Inside the upper arm of a small industrial robot, two wire harnesses run side by side past a motor. They need a support that reaches from one screw to the place where they are tied.

Measured from the screw's centre, along the line of the harnesses:
- The screw is an M5 in a flat seat 10 mm across.
- Both harnesses, up to 7 mm thick, are tied at 28 mm and again at 56 mm. Their centres lie 4 mm to either side of the line.
- Each harness has its own cable tie, 2.5 mm wide and 1 mm thick, and must not slide along.
- Up to 19 mm from the screw there is 7 mm of room on each side of the line, between the motor and a wall. Farther on there is 9.5 mm.
- The wires pull with up to 5 N, square to the support's face, at the far tie.
- Dry indoor air; 400 a year.

All the points lie in one plane, so a flat strip does the job without a bend. I cut it by laser from 2 mm DC01 and zinc plate it.

The screw end is a 9.4 mm round, which fits the 10 mm seat, with a 5.5 mm hole. The strip stays 9.4 mm wide for the first 16 mm, to pass between motor and wall. It then widens to 16 mm at 24 mm from the screw, just before the first tie, and ends 6 mm past the second.

At each tie a window of 4 × 2.4 mm in the middle and a notch 0.8 mm deep in each edge leave two bars. Each harness is tied round its own bar. The window takes both ties, and the notches stop them from sliding.

The weakest section is across the screw hole, where 3.9 mm of width is left: 5 × 56 / (3.9 × 2² / 6) = 108 MPa. That is below the yield of about 140 MPa, and the screw's head supports it there.

The model, in CadQuery:

```python
"""Cable strap. Reaches along X from the screw at the origin, past the motor, and widens toward the ties; the harnesses are tied on at the notches."""

import cadquery as cq

CLEAR = {3: 3.4, 4: 4.5, 5: 5.5, 6: 6.6, 10: 11}

STRAP_EYE = 9.4
STRAP_TIES = (28, 56)
BRACKET_SHEET = 2
BRACKET_WIDTH = 16
BRACKET_TIP = 6
TIE_NOTCH = (4, 0.8)
TIE_WINDOW = 2.4

half, (first, last) = BRACKET_WIDTH / 2, STRAP_TIES
side = [(0, STRAP_EYE / 2), (first - 12, STRAP_EYE / 2), (first - 4, half), (last + BRACKET_TIP, half)]

blank = (
    cq.Workplane("XY")
    .polyline(side + [(x, -y) for x, y in side[::-1]])
    .threePointArc((-STRAP_EYE / 2, 0), side[0])
    .close()
    .extrude(BRACKET_SHEET)
    .edges("|Z and >X")
    .fillet(2)
)

# Two notches and a window across a strip along X, which leave a bar for each harness's tie.
length, depth = TIE_NOTCH
result = (
    blank.faces(">Z")
    .workplane(origin=(0, 0, 0))
    .hole(CLEAR[5])
    .pushPoints([(x, 0) for x in STRAP_TIES])
    .rect(length, TIE_WINDOW)
    .cutThruAll()
    .pushPoints([(x, y) for x in STRAP_TIES for y in (half, -half)])
    .rect(length, 2 * depth)
    .cutThruAll()
)
```
